Under an aluminium instrument bar hangs a titanium camera pod, 138 mm in diameter and 11 kg with its contents. You are designing the upper half of its clamp. Datum: the pod's axis, x along it, y across, z up.

The bar's underside is at z 75. It is 62 mm wide along x and 12 mm thick, and M6 × 25 screws come down through it at x ±22, y ±65. The lower half of the clamp meets yours at the axis's height and is drawn up by M6 screws at x ±16, y ±89. To the right, the bar's support begins at y 104.

The bar pans and tilts slowly, through 90° up or down, so the pod must not slip along its axis. It works in sea water to 3,000 m. Only five are needed in a year.

Titanium touching aluminium in sea water would eat the aluminium. An acetal block keeps them apart and won't scratch the pod. At this quantity it is cut from thick sheet on the router, then drilled from its edges in a jig.

The block is 62 mm long, as wide as the bar, which gives the pod a long grip. It reaches 99 mm to each side, 5 short of the bar's support. That leaves 30 mm beside the pod for the pinch screws. Above the pod 6 mm remain, and the upper corners are cut off.

The half-round seat stops 0.5 mm above the axis, so the halves close on the pod and not on each other.

The M6 threads for the bar are 15 mm deep, of which the screws use 13; each carries about 27 N of the pod's weight while the bar is level. At 90° of tilt the pod's 108 N pull 75 mm from the bar's face, and the upper two screws take 108 × 75 / (2 × 44) = 92 N each. The threads in the acetal hold over 1,000 N. The pinch threads are 18 mm deep. An 18 mm hole runs through the left side into the seat. Nothing passes through it and no need above calls for it, so ask what it is for before it is drilled, and leave it out if it has no use.

The model, in build123d:

```python
"""Camera clamp."""

from collections import namedtuple
from build123d import *

UP = Vector(0, 0, 1)
FORE = Vector(-1, 0, 0)
UNDER = (Align.CENTER, Align.CENTER, Align.MAX)
PITCH = {3: 0.5, 4: 0.7, 5: 0.8, 6: 1, 8: 1.25, 10: 1.5}
TAP_DRILL = {3: 2.5, 4: 3.3, 5: 4.2, 6: 5, 8: 6.8, 10: 8.5}
BAR_W = 62
BAR_T = 12
BAR_TOP = 100
Pod = namedtuple("Pod", "y z front length d bore cord cap_t spigot pcd screw step recess window aperture wall ring_pcd ring_screw module_pcd")
CAMERA = Pod(-192, 13, -121, 264, 138, 110, 3, 16, 34, 124, 6, (114, 8), (104, 20), (80, 25), 52, 60, 94, 4, 76)
Clamp = namedtuple("Clamp", "half thick rim ear blend screw pinch hang")
CAMERA_CLAMP = Clamp(99, BAR_W, 12, 32, 8.5, 6, [(i * 16, j * 89) for i in (-1, 1) for j in (-1, 1)], [(i * 22, j * 65) for i in (-1, 1) for j in (-1, 1)])
CLAMP_WINDOW = (18, 42, -12)  # in the camera clamp's outer side: across, above the pod's axis, and aft
SPLIT = 0.5  # each half of a clamp ends this short of the middle


def at(point, way=UP):
    """A place on a face whose outward normal is way."""
    return Location(Plane(origin=point, z_dir=way))


def outline(corners):
    """A flat face through corners (x, y) or (x, y, radius)."""
    turning = sum(a[0] * b[1] - a[1] * b[0] for a, b in zip(corners, [*corners[1:], corners[0]]))
    face = Face(Wire.make_polygon([c[:2] for c in corners[::1 if turning > 0 else -1]]))
    for x, y, radius in (c for c in corners if len(c) > 2):
        face = face.fillet_2d(radius, [face.vertices().sort_by_distance((x, y, 0))[0]])
    return face


def both_ways(half):
    """Corners on one side of the y axis, followed by their mirror image."""
    return half + [(-c[0], *c[1:]) for c in half[::-1]]


def drill(spots, d, depth):
    with Locations(*spots):
        Cylinder(d / 2, depth, align=UNDER, mode=Mode.SUBTRACT)


def tap(spots, size, depth):
    """A blind thread, drilled two pitches deeper."""
    drill(spots, size, depth)
    drill(spots, TAP_DRILL[size], depth + 2 * PITCH[size])


def clamp_top(pod, clamp):
    """Hangs under the bar; z runs along the pod and y is up."""
    top = BAR_TOP - BAR_T - pod.z
    with BuildPart() as block:
        with BuildSketch():
            add(outline(both_ways([(clamp.half, SPLIT), (clamp.half, top - 10), (clamp.half - 6, top)])))
            Circle(pod.d / 2, mode=Mode.SUBTRACT)
        extrude(amount=clamp.thick / 2, both=True)
        tap([at((y, top, x), (0, 1, 0)) for x, y in clamp.hang], 6, 15)
        tap([at((y, SPLIT, x), (0, -1, 0)) for x, y in clamp.pinch], clamp.screw, 3 * clamp.screw)
    return block.part


with BuildPart() as block:
    add(clamp_top(CAMERA, CAMERA_CLAMP))
    drill([at((-CAMERA_CLAMP.half, *CLAMP_WINDOW[1:]), FORE)], CLAMP_WINDOW[0], CAMERA_CLAMP.half)

result = block.part
```
